- Job: ends the socket of an arm prosthesis and lets the elbow below it turn by hand, with steady drag.
- Datum: the turning axis and the part's lower face.
- Below: a friction washer, 22.5 mm bore and 46 mm outside, on the lower face.
- Above: a steel thrust washer, 42 mm outside. It is keyed to the elbow's journal, so it rubs on the upper face as the elbow turns. A spring clamps the stack with 1,000 N.
- Through the middle: a 22 mm journal, in a bought wrapped bush 22 × 25 × 10 mm.
- Around it: a printed nylon socket neck, 69 mm outside. Three M3 screws enter radially at 119°, 239° and 359°, 9 mm above the datum face.
- A 4 mm stop pin on the elbow, at 26.5 mm radius, reaches 3.5 mm above the datum face. It must allow 180° of turn, its centre going from 100° to 280° on the screws' scale.
- Loads: 80 N pull, 32 N m tilt, 8 N m drag. Sweat is present.
- 200 a year.

Almost everything here is round about one axis, so I turn it from 6061-T6 and hard-anodise it, at least 25 µm thick, with the bush's bore and the three M3 threads masked to keep their size. The coat keeps sweat off and bears the steel washer's rubbing on the upper face, where a thin one would wear through and let the aluminium gall. The outside is 63 mm, which leaves the 69 mm neck about 3 mm of nylon around it. At 12 mm thick, less a 0.8 mm chamfer, the rim offers π × 63 × 11.2 = 2,200 mm² for a bond, and the three screws back that up.

The 25 mm bore takes the bush, with a 0.5 mm chamfer to start it. The lower face stays flat out to the washer's edge at 23 mm radius. Only outside that do I mill the stop pin's track: 4.2 mm wide, 4 mm deep, through 180°. Its inner edge lies at 24.4 mm, so the washer never crosses it, and the pin clears its floor by 0.5 mm.

The M3 threads run 6 mm deep at 9 mm height. Their lower edge is then 3.5 mm above the track's floor, so threads and track can overlap in plan without meeting.

CAD program (FreeCAD, mm):

```python
"""Turntable."""

import math

import FreeCAD as App
import Part
from FreeCAD import Vector

TAP = {1.6: (0.35, 1.25), 2: (0.4, 1.6), 2.5: (0.45, 2.05), 3: (0.5, 2.5), 4: (0.7, 3.3), 5: (0.8, 4.2), 6: (1, 5)}  # ISO coarse: pitch, tap drill
TURNTABLE_D, TURNTABLE_T, TURNTABLE_BORE = 63, 12, 25  # seat of a 22 x 25 wrapped bush
TURNTABLE_RANGE = (-170, 10)  # at 0 the forearm bends across the chest, at -90 straight ahead
TURN_STOP_R, TURN_STOP_D, TURN_STOP_DEEP = 26.5, 4, 4
TURNTABLE_SCREWS = (119, 239, 359)
TURNTABLE_SCREW_Z = 9


def radial(radius, angle, z):
    """A place on a cylinder about z, facing outward."""
    turn = App.Placement(Vector(0, 0, 0), App.Rotation(Vector(0, 0, 1), angle))
    return turn * App.Placement(Vector(radius, 0, z), App.Rotation(Vector(0, 1, 0), 90))


def turned(*profile):
    """A solid about z from its half section, (radius, z)."""
    points = [Vector(r, 0, z) for r, z in profile]
    face = Part.Face(Part.makePolygon(points + points[:1]))
    return face.revolve(Vector(0, 0, 0), Vector(0, 0, 1), 360)


def tap_drill_depth(d, depth):
    return round(depth + 2 * TAP[d][0], 1)


def tapped(d, depth):
    """A blind tapped hole with the rest of its tap drill."""
    r, core, end = d / 2, TAP[d][1] / 2, tap_drill_depth(d, depth)
    return turned((0, 0), (r, 0), (r, -depth), (core, -depth), (core, -end), (0, -end - 0.6 * core))


RIM_SCREW_DEEP = 6
TURNTABLE_OUTSIDE = [(TURNTABLE_D / 2 - 0.8, TURNTABLE_T), (TURNTABLE_D / 2, TURNTABLE_T - 0.8), (TURNTABLE_D / 2, 0)]
TURNTABLE_INSIDE = [(TURNTABLE_BORE / 2 + 0.5, 0), (TURNTABLE_BORE / 2, 0.5), (TURNTABLE_BORE / 2, TURNTABLE_T)]
TURN_STOP_ANGLE = 270


def polar(radius, angle):
    a = math.radians(angle)
    return Vector(radius * math.cos(a), radius * math.sin(a), 0)


def stop_track():
    start, end = [TURN_STOP_ANGLE + a for a in TURNTABLE_RANGE]
    middle = (start + end) / 2
    r = (TURN_STOP_D + 0.2) / 2
    outer, inner = TURN_STOP_R + r, TURN_STOP_R - r
    arcs = [
        Part.Arc(polar(outer, start), polar(outer, middle), polar(outer, end)),
        Part.Arc(polar(outer, end), polar(TURN_STOP_R, end) + polar(r, end + 90), polar(inner, end)),
        Part.Arc(polar(inner, end), polar(inner, middle), polar(inner, start)),
        Part.Arc(polar(inner, start), polar(TURN_STOP_R, start) + polar(r, start - 90), polar(outer, start)),
    ]
    return Part.Face(Part.Wire([arc.toShape() for arc in arcs]))


plate = turned(*TURNTABLE_OUTSIDE, *TURNTABLE_INSIDE)
plate = plate.cut(stop_track().extrude(Vector(0, 0, TURN_STOP_DEEP)))
screw = tapped(3, RIM_SCREW_DEEP)
for a in TURNTABLE_SCREWS:
    plate = plate.cut(screw.transformed(radial(TURNTABLE_D / 2, a, TURNTABLE_SCREW_Z).toMatrix()))

result = plate.removeSplitter()
Part.show(result)
```
